Shelf for the hydraulics of a driverless forklift, 200 a year. Datum: x from the centre line, y rearward from the front axle.

- Welded between side plates at x = ±457.3 and to a bulkhead at y = 420. Nothing of it may lie ahead of y = 190.
- Pump motor with pump, 40 kg: M10 screws at x = -50 and -270, y = 214 and 394.
- Valve block, 7.5 kg: M8 screws at x = 220 and 310, y = 245 and 375. A 20 mm hose drops from it at x = 265, y = 335.
- A strainer and a filter on the tank below must lift out past the shelf. Together they cover x = 26 to 181, y = 287 to 410.
- Cables hang down its front, each in a clip with an M5 screw 8.5 mm beyond the cable's skin, toward +x. 6 mm cables: x = ±350, 190, ±75, ±24. 8 mm: x = 50. 10 mm: x = ±101.3, ±131.3, ±161.3.

The shelf carries under 50 kg and is held on three edges, so load hardly matters. What decides it is threads and access.

It is laser-cut from 12.7 mm S355, drilled in a jig and painted. That thickness gives the M10 and M8 screws full threads in the plate itself, so nobody has to hold a nut underneath. It also leaves enough edge for fourteen M5 threads, 10 mm deep, along the front for the cable clips.

The plate runs from y = 200 back to the bulkhead. A window 168 mm wide, from x = 20 to 188, is cut in from the rear edge to y = 282. The strainer and filter rise through it with at least 5 mm to spare, so the pump stays bolted down during an oil service. The window's front corners have a 20 mm radius. The valve's hose drops through a 36 mm hole.

The part in FreeCAD (millimetres):

```python
"""Pump shelf."""

import FreeCAD as App
import Part
from FreeCAD import Vector

T13 = 12.7
PITCH = {3: 0.5, 4: 0.7, 5: 0.8, 6: 1, 8: 1.25, 10: 1.5, 12: 1.75, 14: 2, 16: 2, 20: 2.5}
SIDES = (1, -1)  # left, right
HALF_WIDTH = 470
INSIDE = HALF_WIDTH - T13
FRONT_WALL = 420
PUMP_SHELF_FRONT = 200
CASE_S = 204
MOTOR_S = CASE_S - T13
TERMINAL_PITCH = 30
RETURN = (150, 335)
SHELF_WINDOW = (20, 188, 282)
PUMP_MOTOR = (-160, 304)
PUMP_FEET = (220, 180)
VALVE, VALVE_SIZE = (265, 310), (110, 150, 90)
MAST_CLIPS = [(-350, 6), (350, 6), (190, 6), (50, 8)]  # on the pump shelf's edge: x, and the cable's diameter
CORE_X, ENCODER_LEAD_X, BRAKE_LEAD_X = [MOTOR_S - TERMINAL_PITCH * k for k in (3, 2, 1)], 75, 24
CLIPS = MAST_CLIPS + [(s * x, d) for s in SIDES for x, d in ((BRAKE_LEAD_X, 6), (ENCODER_LEAD_X, 6), *[(x, 10) for x in CORE_X])]
CLIP_REACH = 8.5


def grid(centre, wide, high=0):
    """Two places side by side, or the four corners of a rectangle."""
    return [(centre[0] + a * wide / 2, centre[1] + b * high / 2) for a in SIDES for b in (SIDES if high else (0,))]


def panel(x0, x1, y0, y1):
    return Part.makeBox(x1 - x0, y1 - y0, T13, Vector(x0, y0, 0))


def holes(d, places):
    return [Part.makeCylinder(d / 2, T13, Vector(x, y, 0)) for x, y in places]


def tapped(size, depth, places, way):
    """Blind threads going in along way from each place: the thread, the run-out of the tap drill and its point."""
    core = size - PITCH[size]
    run_out = 2 * PITCH[size]
    tools = []
    for at in places:
        tools += [
            Part.makeCylinder(size / 2, depth, at, way),
            Part.makeCylinder(core / 2, run_out, at + way * depth, way),
            Part.makeCone(core / 2, 0, 0.3 * core, at + way * (depth + run_out), way),
        ]
    return tools


PUMP_SCREWS = grid(PUMP_MOTOR, *PUMP_FEET)
VALVE_SCREWS = grid(VALVE, VALVE_SIZE[0] - 20, VALVE_SIZE[1] - 20)

right, left, front = SHELF_WINDOW
window = panel(right, left, front, 2 * FRONT_WALL - front)
window = window.makeFillet(20, [e for e in window.Edges if e.BoundBox.ZLength > T13 / 2])

shelf = panel(-INSIDE, INSIDE, PUMP_SHELF_FRONT, FRONT_WALL)
shelf = shelf.cut(
    holes(10, PUMP_SCREWS)
    + holes(8, VALVE_SCREWS)
    + holes(36, [(VALVE[0], RETURN[1])])  # return hose
    + [window]
)
clip_screws = [Vector(x + d / 2 + CLIP_REACH, PUMP_SHELF_FRONT, T13 / 2) for x, d in CLIPS]
shelf = shelf.cut(tapped(5, 10, clip_screws, Vector(0, 1, 0)))

result = shelf.removeSplitter()
Part.show(result)
```
